- Holds the suction cups, anvils and rest that carry a thin plastic shell from inside.
- Datum: tool axis at the robot's flange; this part hangs under a block whose lower face is at z −16.
- Block: x 324 to 376, y −112 to −52, M6 threads at x 346 and 366, y −82.
- Cups with M5 stems, 4.5 mm of thread, upward at x 468 and 510, y −111. M5 elbow fittings with 4 mm of thread bring vacuum from below to the same points.
- Anvils with M6 threads at (378, −157) and (454, −10); rubber rest, M6, at (486, −64).
- Two pads shut from outside. One, 40 across about y −142, z −5, comes to x 368. The other, 29 across about x 454, z −14, comes to y 0.
- They push 220 N and 90 N.
- There each pad meets the shell's rim, 2.5 thick, and has 2 mm of stroke left to nip it against its anvil. The anvils are 12 across flats, with a flat toward the pad, at x 372 and y −4.
- The shell must not be scratched. Small lots, up to 3,000 a year.

The points to be carried are scattered and the lots are small, so a flat plate cut by laser is the cheapest way to reach them all. Acetal does not mark the shell if it touches, and it is light at the far end of the tool.

Thickness follows from the cups. Each M5 hole takes 4.5 mm of cup thread from above and 4 mm of fitting from below, 8.5 mm in all. At 10 mm both fit without meeting, and the hole itself is the vacuum duct, so no hose crosses the top.

The outline reaches out only where something is fixed: a root under the block, an arm to each anvil and a broad tail for the cups and the rest. At the side its edge is at y −4, 2 mm clear of the pad at the end of its stroke. Toward the end pad it is at x 372 all along the pad, again 2 mm clear at the end of the stroke, x 370. That is why the outline's corner is as far up as (372, −120): the pad must reach x 369.5 to nip the rim, and with the corner at (372, −140) it would strike the slanted edge at x 368.9, 0.6 mm short. The anvil, rest and block screws pass through 6.6 mm holes, drilled in a jig.

The model, in CadQuery:

```python
"""Nest plate. x and y are counted from the tool axis at the robot's flange; z 0 is the plate's underside, which lies at z -26 from there."""

import cadquery as cq

CLEAR = {3: 3.4, 4: 4.5, 5: 5.5, 6: 6.6, 8: 9, 10: 11, 12: 14, 16: 18}

FOOT_Y = (-112, -52)
RIDGE_Y = -111
NEST_T, NEST_SCREWS, CUPS = 10, [(x, sum(FOOT_Y) / 2) for x in (346, 366)], [(x, RIDGE_Y) for x in (468, 510)]
NEST = [(336, -96, 6), (364, -104, 10), (372, -120, 20), (372, -164, 6), (392, -164, 8), (420, -136, 40), (524, -122, 10), (524, -96, 10), (500, -34, 20), (466, -4, 8), (444, -4, 8), (440, -30, 10), (384, -22, 14), (364, -60, 10), (336, -68, 6)]  # the edge at x 372 stays clear of the end pad

SIDE_CYLINDER_X = 454
ANVILS = [(378, -157), (SIDE_CYLINDER_X, -10)]
CUP_PORT = 5
REST = (486, -64)

# plate, with each corner (x, y, radius) rounded
nest = cq.Workplane("XY").polyline([(x, y) for x, y, _ in NEST]).close().extrude(NEST_T)
for x, y, r in NEST:
    nest = nest.edges("|Z").edges(cq.selectors.NearestToPointSelector((x, y, NEST_T / 2))).fillet(r)

# cup ports
nest = nest.faces(">Z").workplane(origin=(0, 0, NEST_T)).pushPoints(CUPS).hole(CUP_PORT)

# block, anvil and rest screws
nest = (
    nest.faces(">Z")
    .workplane(origin=(0, 0, NEST_T))
    .pushPoints([*NEST_SCREWS, *ANVILS, REST])
    .hole(CLEAR[6])
)

result = nest
```
